Design the housing for the robot's sideways probe, which also lies across the lifted shelf. 60 a year.

Datum: the shelf's top face, the robot's centre plane, and the front face of the lug that carries the shelf, from which we measure forward. The shelf is 140 mm wide; four M5 screws come up through it, 48 mm to either side of the centre plane, 30.5 and 74.5 mm forward. Inside go a guide rail 41.5 mm forward, a motor with screw 72.5 mm forward, and a small cable chain. Together they need 11 to 90 mm forward, up to 50 mm high, and from 262 mm left to 113 mm right, with leads above. Their M3 threads face down: the rail's 220, 120 and 20 mm left and 80 mm right; the motor's and screw's brackets' 231 mm left and 110 mm right, 65.5 and 79.5 mm forward; the chain's 36 mm left, 14.5 and 22.5 mm forward. A 20 mm rod leaves at the right, 41.5 mm forward and 36 mm up. A bush in the end wall guides it near 280 mm.

The head's foot starts 129 mm forward; level cameras pass 108 mm up. If an end catches while rising, it takes 590 N: the lift's peak thrust of 700 N, less about 110 N of weight. People brush past it.

A long closed box with one constant section is an extrusion: aluminium 6063-T6, sawn to 560 mm. A year needs only 34 m, so one run serves several years.

The section is 114 mm deep and 72 mm high, with 2 mm walls. The floor is 5 mm, because rail, brackets and chain are screwed to it from below with countersunk M3 screws, and the shelf's four M5 screws find their threads in it. The front is a half round of 36 mm radius, so that nobody meets an edge.

Three solid round ribs of 8 mm run along the inside and are drilled and tapped M3 at both ends for end plates. Strength is no issue: 590 N, 238 mm from the shelf screws, is 140 N m, only about 7 MPa in this box. Holes for leads are drilled in back and front, and two more at the back give access for oiling rail and screw.

CAD program (CadQuery, mm):

```python
"""Beam. X points right from the robot's centre plane, Y forward and Z up; the lug's front face is at y = 145.5, the shelf's top face at z = 359."""

import cadquery as cq

GROMMET_D = 14
PROBE_CHAIN = (18, 8, 14, 3, 148)
CHAIN_END = 16
PROBE_CHAIN_AT = (-192, 164)
SHELF_Z = (339, 359)
BEAM_HALF, BEAM_Y, BEAM_TOP, BEAM_WALL, BEAM_CAP = 286, (146, 260), 431, 2, 6
PROBE_Y = 187
PROBE_Z = 395
PROBE_STROKE = 280
PROBE_SCREW_Y = 218
SIDES = (1, -1)
PITCH = {3: 0.5, 4: 0.7, 5: 0.8, 6: 1, 8: 1.25}
CLEAR = {3: 3.4, 4: 4.5, 5: 5.5, 6: 6.6, 8: 9}


def drill(part, plane, places, d, depth):
    return part.copyWorkplane(plane).pushPoints(places).circle(d / 2).cutBlind(depth)


def tap(part, plane, places, m, depth, way):
    """A blind thread, with its core hole three pitches deeper."""
    part = drill(part, plane, places, m - PITCH[m], way * (depth + 3 * PITCH[m]))
    return drill(part, plane, places, m, way * depth)


LEAD_Z = 417
PROBE_CHAIN_HOLES = (-4, 4)
BEAM_Z, BEAM_END = SHELF_Z[1], BEAM_HALF - BEAM_CAP
BEAM_FLOOR, BEAM_R = BEAM_Z + 5, (BEAM_TOP - BEAM_Z) / 2
BEAM_PORTS = [(BEAM_Y[0] + 5, BEAM_TOP - 5), (BEAM_Y[0] + 5, BEAM_Z + 6), (BEAM_Y[1] - 5, PROBE_Z)]
BEAM_SCREWS = [(x, y) for x in (-48, 48) for y in (176, 220)]  # their tips lie clear of the chain and the rail
BEAM_WAYS = (-20, -42)
OIL_HOLES = [(-222, 413), (-214, 381)]  # plugged; they reach the probe's screw and rail
SLIDER_X = -205
SLIDER_BACK = 23
SLIDER_WALL = (16, 32)
STEPPER_T = 6
PROBE_BRACKET_X = (SLIDER_X - SLIDER_BACK - STEPPER_T, SLIDER_X + SLIDER_WALL[1] + PROBE_STROKE)
PROBE_RAIL_HOLES = (-220, -120, -20, 80)
STEPPER_FEET = (-7, 7)
PROBE_CHAIN_X = PROBE_CHAIN_AT[0] + PROBE_CHAIN[4] + CHAIN_END / 2
BEAM_FLOOR_SCREWS = ([(x, PROBE_Y) for x in PROBE_RAIL_HOLES] + [(x + STEPPER_T / 2, PROBE_SCREW_Y + d) for x in PROBE_BRACKET_X for d in STEPPER_FEET]
                     + [(PROBE_CHAIN_X, PROBE_CHAIN_AT[1] + d) for d in PROBE_CHAIN_HOLES])


def beam_bar(inset=0):
    (back, front), r = BEAM_Y, BEAM_R - inset
    return (
        cq.Workplane("YZ", origin=(-BEAM_END, 0, 0))
        .moveTo(back + inset, PROBE_Z - r)
        .lineTo(front - BEAM_R, PROBE_Z - r)
        .threePointArc((front - inset, PROBE_Z), (front - BEAM_R, PROBE_Z + r))
        .lineTo(back + inset, PROBE_Z + r)
        .close()
        .extrude(2 * BEAM_END)
        .edges("|X").edges("<Y").fillet(2)
    )


def beam_stock():
    floor = cq.Workplane(origin=(-BEAM_END, BEAM_Y[0], BEAM_Z)).box(
        2 * BEAM_END, BEAM_Y[1] - BEAM_Y[0], BEAM_FLOOR - BEAM_Z, centered=False
    )
    ports = cq.Workplane("YZ", origin=(-BEAM_END, 0, 0)).pushPoints(BEAM_PORTS).circle(4).extrude(2 * BEAM_END)
    room = beam_bar(BEAM_WALL).cut(floor).cut(ports)
    return beam_bar().cut(room)


beam = beam_stock()
for s in SIDES:
    beam = tap(beam, cq.Workplane("YZ", origin=(s * BEAM_END, 0, 0)), BEAM_PORTS, 3, 9, -s)

beam = drill(beam, cq.Workplane("XY", origin=(0, 0, BEAM_Z)), BEAM_SCREWS, 5, 5)

# countersunk from below
beam = (
    beam.copyWorkplane(cq.Workplane("YX", origin=(0, 0, BEAM_Z)))
    .pushPoints([(y, x) for x, y in BEAM_FLOOR_SCREWS])
    .cskHole(CLEAR[3], 2 * 1.12 * 3, 90, depth=5)
)

# cable holes
back = cq.Workplane("XZ", origin=(0, BEAM_Y[0], 0))
front = cq.Workplane("XZ", origin=(0, BEAM_Y[1], 0))
beam = drill(beam, back, [(0, LEAD_Z)], GROMMET_D, -12)
beam = drill(beam, front, [(x, LEAD_Z - 2) for x in BEAM_WAYS], 16, 24)
beam = drill(beam, back, OIL_HOLES, GROMMET_D, -4)

result = beam
```
